Each side of a dollhouse cabinet has an open corner shelf halfway up, set between the outer face of the side panel and the front of the back panel. One left and one right per cabinet, at 200 cabinets, makes 400 a year. The side is 3 mm thick, with two through mortises 10.2 x 3.2 mm, centred 11 and 25 mm forward of the back. The back has a slot 3.2 mm high and 3 mm deep that runs from 3.5 to 17.5 mm out from the side's face. The shelf must go in after side and back are glued together. At this height the back reaches 28 mm out from the side, and the side 49 mm forward. The load is an ornament of up to 1 N, and the outline should suit rococo furniture.

Side and back already stand at a right angle, so a shelf with tenons on both edges cannot go straight in. I use the long slot: the shelf enters the back about 3 mm away from the side, then slides home into it. That fixes the rear tenon at 10 mm wide, centred 9 mm from the side, so it stays inside the slot at both ends of the move.

Two tenons 10 mm wide and 3 mm long go through the side and end flush inside.

The shelf is 27.5 mm wide and 46.3 mm deep, which nearly fills the corner, with a lobed free edge. It is laser-cut from 3 mm birch plywood and painted. A flat piece with no top or bottom serves both hands when turned over, so there is one pattern for all 400.

The model, in CadQuery:

```python
"""Middle shelf."""

import cadquery as cq

T = 3                                   # birch plywood of the panels, drum-sanded to within 0.05 of this before it is cut
TENON = 10
LEAD = 0.8                              # chamfered tips lead the tenons into the back
CORNER_TENON = 9                        # outward from the side, into the back
REAR_TENON, FRONT_TENON = -11, -25      # y, into the sides


def tenon():
    """Along +y from its shoulder, with a chamfered tip."""
    return (
        cq.Workplane("XY")
        .box(TENON, T, T, centered=(True, False, False))
        .edges("|Z and >Y")
        .chamfer(LEAD)
    )


face = (
    cq.Workplane("XY")
    .moveTo(0, 0)
    .lineTo(27.5, 0)
    .threePointArc((27, -8), (23, -15.5))
    .threePointArc((22.6, -18.5), (21.7, -21.3))
    .spline(
        [(18, -23), (15, -27), (13, -33), (11, -39), (7.5, -43.7), (3.5, -45.7), (0, -46.3)],
        includeCurrent=True,
    )
    .close()
)

into_sides = (
    cq.Workplane("XY")
    .pushPoints([(-T / 2, REAR_TENON), (-T / 2, FRONT_TENON)])
    .rect(T, TENON)
    .extrude(T)
)

piece = (
    face.extrude(T)
    .union(tenon().translate((CORNER_TENON, 0, 0)))
    .union(into_sides)
)

result = piece
```
